Fixed body of a small piezo-driven slide, 900 a year. Datum: middle of the underside, x along the travel.

- Two steel side rails, 60 × 5.6 × 6 mm, sit at z = 4.5, centred at y = ±9.2, with M1.6 screws from above at x = ±7.5 and ±22.5, y = ±9.5. One must shift 0.2 mm sideways to take out play.
- The moving rail's strips, at y = ±2 to ±5.5, pass at z = 4.8. The carried plate passes at z = 11.
- The drive lies at x = −10 to 27.3, y = −1.2 to 7.2. Its root rests at z = 2 from x = 18, with M2 screws from below at x = 20.4 and 25.4, y = 3. It pushes the rail up with 32 N.
- A sensor board and thermal pad rest at z = 1.2, within x = −19 to 18, y = ±7.4.
- A 3.2 mm cable sleeve leaves at x = −30, y = −5.
- Below: M2.5 screws at (±26.5, ±10), 2 mm dowels at (±15, 10).

Rails, drive and sensor all need heights from one zero, so I make an open channel that is milled from above in one clamping. Aluminium 6061-T6 keeps it light; the body is 60 × 30 × 10.5 mm.

The channel is 24.2 mm wide: two rails and their spacing take 24, and 0.2 is left for adjustment. Four M2 threads in one wall take set screws that push the loose rail.

The drive and board lie in a pocket in the 4.5 mm floor, 55 × 14.8 mm. It has two levels: z = 2 for the drive's root and 1.2 for the board and thermal pad. A shallow track, 12 mm wide and 0.5 deep, gives the moving strips 0.8 mm of clearance.

The cable slot is 3 mm wide, so it squeezes the 3.2 mm sleeve. The drive's screw heads lie 0.4 mm inside the underside. That face is relieved by 0.2 mm except for two lands under the rails, so the body does not rock.

The model, in CadQuery:

```python
"""Stage body."""

import cadquery as cq

CLEAR = {1.6: 1.8, 2: 2.4, 2.5: 2.9, 3: 3.4, 6: 6.6}
SINK = {2: 4.5, 3: 6.7}
DOWEL = 2
DOWEL_PLAY = 0.02
LENGTH, WIDTH, FLOOR, WALL = 60, 30, 4.5, 3
RAIL_H = 6
ADJUST = 0.2  # room beside a rail, which is pushed toward -y against its shoulder or its rollers
RAIL_HOLES = (-22.5, -7.5, 7.5, 22.5)
RAIL_HOLE_Y = 9.5
UNDERCUT, UNDERCUT_MID, UNDERCUT_EDGE = 0.2, 12, 2.5  # a body stands on two lands under its rails
STAGE_HOLES = [(x, y) for x in (-26.5, 26.5) for y in (-10, 10)]
STAGE_DOWELS = [(-15, 10), (15, 10)]
BODY_H, VEE_Z, CHANNEL = FLOOR + RAIL_H, FLOOR + RAIL_H / 2, WIDTH - 2 * WALL
POCKET_L, POCKET_W, POCKET_R, POCKET_Z, LEDGE_X, LEDGE_Z = 55, 14.8, 1.1, 1.2, 18, 2
TRACK_W, LEAD_Y, LEAD_Z, LEAD_W = 12, -5, 0.8, 3
STRIP_T = 0.5
FLEX_Y = 3
ROOT_HOLES = [(20.4, 0), (25.4, 0)]
ROOT_SCREW_Z = 0.4
ON_FLOOR, FROM_LEFT = (True, True, False), (False, True, False)
TOP = cq.Workplane("XY", origin=(0, 0, BODY_H))


def channel(dowels):
    """The block with its rail seats, the reliefs along its lower edges, rail threads, dowel holes, and set screw threads in one wall."""
    rail_seats = cq.Workplane("XY", origin=(0, ADJUST / 2, FLOOR)).box(
        LENGTH, CHANNEL + ADJUST, RAIL_H, centered=ON_FLOOR
    )
    y = (WIDTH - UNDERCUT_EDGE) / 2
    undercuts = (
        cq.Workplane("XY")
        .pushPoints([(0, -y), (0, y)])
        .box(LENGTH, UNDERCUT_EDGE, UNDERCUT, centered=ON_FLOOR)
    )
    set_screws = (
        cq.Workplane("XZ", origin=(0, WIDTH / 2, VEE_Z))
        .pushPoints([(x, 0) for x in RAIL_HOLES])
        .circle(2 / 2)
        .extrude(WALL)
    )
    return (
        cq.Workplane("XY")
        .box(LENGTH, WIDTH, BODY_H, centered=ON_FLOOR)
        .cut(rail_seats)
        .cut(undercuts)
        .copyWorkplane(TOP)
        .pushPoints([(x, s * RAIL_HOLE_Y) for x in RAIL_HOLES for s in (-1, 1)])
        .hole(1.6)
        .copyWorkplane(TOP)
        .pushPoints(dowels)
        .hole(DOWEL + DOWEL_PLAY)
        .cut(set_screws)
    )


body = channel(STAGE_DOWELS)
body = body.cut(cq.Workplane("XY").box(LENGTH, UNDERCUT_MID, UNDERCUT, centered=ON_FLOOR))
body = body.cut(
    cq.Workplane("XY", origin=(0, 0, FLOOR - STRIP_T)).box(LENGTH, TRACK_W, STRIP_T, centered=ON_FLOOR)
)
for z, end in ((LEDGE_Z, POCKET_L / 2), (POCKET_Z, LEDGE_X)):
    pocket = (
        cq.Workplane("XY", origin=(-POCKET_L / 2, 0, z))
        .box(POCKET_L / 2 + end, POCKET_W, FLOOR, centered=FROM_LEFT)
        .edges("|Z")
        .fillet(POCKET_R)
    )
    body = body.cut(pocket)
lead = (
    cq.Workplane("XY", origin=(-LENGTH / 2, LEAD_Y, LEAD_Z))
    .slot2D(4 * LEAD_W + LEAD_W, LEAD_W)
    .extrude(FLOOR)
)
body = body.cut(lead)
body = body.copyWorkplane(TOP).pushPoints(STAGE_HOLES).hole(2.5)
# the root screws enter from below; on the "YX" plane local x is y and local y is x
body = (
    body.copyWorkplane(cq.Workplane("YX"))
    .pushPoints([(FLEX_Y + y, x) for x, y in ROOT_HOLES])
    .cskHole(CLEAR[2], SINK[2] + 2 * ROOT_SCREW_Z, 90)
)

result = body
```
